The X-ray generator of a crawler stands on a mast ahead of the hull. One piece must join the hull's front to the mast's socket, which sits higher than the hull. Positions are in mm: y from the middle, z up from the floor.

- Hull front: flat, with M8 threads at y ±32, z 36.5 and 96. The deck's edge leaves a gap 102 wide at z 123 to 125.
- Socket: flat-backed, z 150 to 200, held from the front by four M8 screws at y ±32, z 163 and 187.
- Below the socket a crossbar slides down with the posts, its rear edge 2 ahead of the socket's back. It must pass freely and be stopped with its underside at z 43.
- Load: 200 N forward at z 669, with 200 N of weight 79 ahead of the hull.
- Wet, -40 to +40 °C.
- One per machine, 20 a year.

A plain plate does it: 6061, 16 mm thick, 100 mm wide to pass the deck's gap, and reaching from z 24 to z 200. It is milled and anodised.

The worst bending is at the upper hull screws: 200 × 0.573 + 200 × 0.079 = 130 N m. Taking the counterbores as cut right through leaves 72 mm of width, or 72 × 16² / 6 = 3070 mm³, so 42 MPa.

The two pairs of hull screws are treated differently because of the sliding bar. The upper heads are sunk 9 mm, so the bar passes them. The lower holes have no counterbore. Their 13 mm heads stand out at z 36.5, so their tops are at z 43 and stop the bar. No separate stop is needed.

The socket's four M8 threads go through the full 16 mm.

The model, in CadQuery:

```python
"""Mast foot, drawn lying down: x is the machine's y, y is its height z over the floor, and z runs forward from the hull's front."""

import cadquery as cq

FOOT_T, FOOT_W, FOOT_Z0, FOOT_SCREW_Y, FOOT_SCREW_Z = 16, 100, 24, 32, (36.5, 96)
SOCKET_Z = (150, 200)
SOCKET_SCREW_Z = (163, 187)
M8_HEAD = 14
M8_SINK = 9
CLEAR = {3: 3.4, 4: 4.5, 5: 5.5, 6: 6.6, 8: 9, 10: 11, 12: 13.5}
SIDES = (1, -1)  # left, right
FOOT_SCREWS = [(side * FOOT_SCREW_Y, z) for z in FOOT_SCREW_Z for side in SIDES]
SOCKET_SCREWS = [(side * FOOT_SCREW_Y, z) for z in SOCKET_SCREW_Z for side in SIDES]

foot = (
    cq.Workplane("XY", origin=(0, FOOT_Z0, 0))
    .box(FOOT_W, SOCKET_Z[1] - FOOT_Z0, FOOT_T, centered=(True, False, False))
    .edges("|Z")
    .fillet(5)
    .faces(">Z")
    .workplane(origin=(0, 0, FOOT_T))
    .pushPoints(FOOT_SCREWS[:2])
    .hole(CLEAR[8])
    .pushPoints(FOOT_SCREWS[2:])
    .cboreHole(CLEAR[8], M8_HEAD, M8_SINK)
    .pushPoints(SOCKET_SCREWS)
    .hole(8)
)

result = foot
```
